A hand diaphragm valve needs a fixed cover that clamps the rims of two domed foils gas-tight, backs them against 17.2 bar (52 bar without bursting) and carries the spindle on their dry side. With the top of the foil rims as datum, the foils are free inside 23 mm diameter and rise 0.8 mm, the body's recess round them is 26.1 mm wide, and a nut with a 20.2 mm bore presses down 5 mm up with 10 kN. The silver plated steel spindle has a 14.9 mm foot that lies 3 to 7 mm up when shut, above a 14.8 mm button, and an M12 × 1.5 thread from 10 to 20.5 mm; it pushes back with 750 N, must stop after rising 0.75 mm, and takes a 30 N sideways lean 29 mm up, while a 1 mm indicator disc stands on the cover's top under a knob web 23.7 mm up (2,400 covers a year, indoors).

Sealing metal to metal calls for high pressure on a small area. The underside therefore bears on a land only 0.4 mm wide, from 23 to 23.8 mm diameter, where 10 kN / 29.4 mm² gives 340 MPa. At 52 bar the gas lifts with 5.2 MPa × 430 mm² = 2.2 kN, well under the clamp.

Inside the land a cone rises 0.6 mm to 15 mm diameter. It lies close over the domes and catches them under pressure.

The 15 mm bore above guides the spindle's foot. Its ceiling is at 7.75 mm, so the foot meets metal after exactly 0.75 mm of lift. The M12 × 1.5 thread runs from there to the top at 21.8 mm and keeps the spindle's whole thread engaged in both positions.

No gas reaches this side, so free-cutting 303 will do. It is turned from bar, with land, guide and thread in one chucking to keep them in line. The spindle's silver prevents galling.

CAD program (CadQuery, mm):

```python
"""Bonnet."""

import cadquery as cq

EDGE = 0.3  # broken edges
V_LIP_Z = 22
V_LIP_D = 26
V_ROOM_D = 23
FOIL = 0.15
V_PLIES = 2
V_BACKING = 0.6
PINCH, PINCH_H = 0.4, 0.3  # the narrow land that seals a diaphragm's rim, metal to metal
BUTTON_H = 5
BUTTON_SUNK = 2
SPINDLE_D, SPINDLE_PITCH, V_TURN = 12, 1.5, 180
FOOT_D = 15
FOOT_H = 4
BONNET_D, BONNET_FLANGE, BONNET_H = 20, 5, 21.8
V_STROKE = SPINDLE_PITCH * V_TURN / 360
BONNET_Z = BUTTON_Z = V_LIP_Z + V_PLIES * FOIL
SPINDLE_Z = BUTTON_Z + BUTTON_H - BUTTON_SUNK
BONNET_STOP = SPINDLE_Z + FOOT_H + V_STROKE - BONNET_Z


def half_section(*corners):
    """Half section of a round piece, from (diameter, height) corners."""
    return cq.Workplane("XZ").polyline([(d / 2, z) for d, z in corners]).close()


bonnet = (
    cq.Workplane("XY", origin=(0, 0, PINCH_H))
    .circle(V_LIP_D / 2)
    .extrude(BONNET_FLANGE - PINCH_H)
    .faces("<Z").edges().chamfer(EDGE)
    .faces(">Z").workplane()
    .circle(BONNET_D / 2)
    .extrude(BONNET_H - BONNET_FLANGE)
    .faces(">Z").edges().chamfer(EDGE)
    .faces("<Z").workplane()
    .circle(V_ROOM_D / 2 + PINCH)
    .extrude(PINCH_H)
)

# backs the domes under pressure; guide and stop for the spindle's foot
room = half_section(
    (0, 0), (V_ROOM_D, 0), (FOOT_D, V_BACKING), (FOOT_D, BONNET_STOP), (0, BONNET_STOP)
).revolve(360, (0, 0, 0), (0, 1, 0))

bonnet = bonnet.cut(room).faces(">Z").workplane().hole(SPINDLE_D)

result = bonnet
```
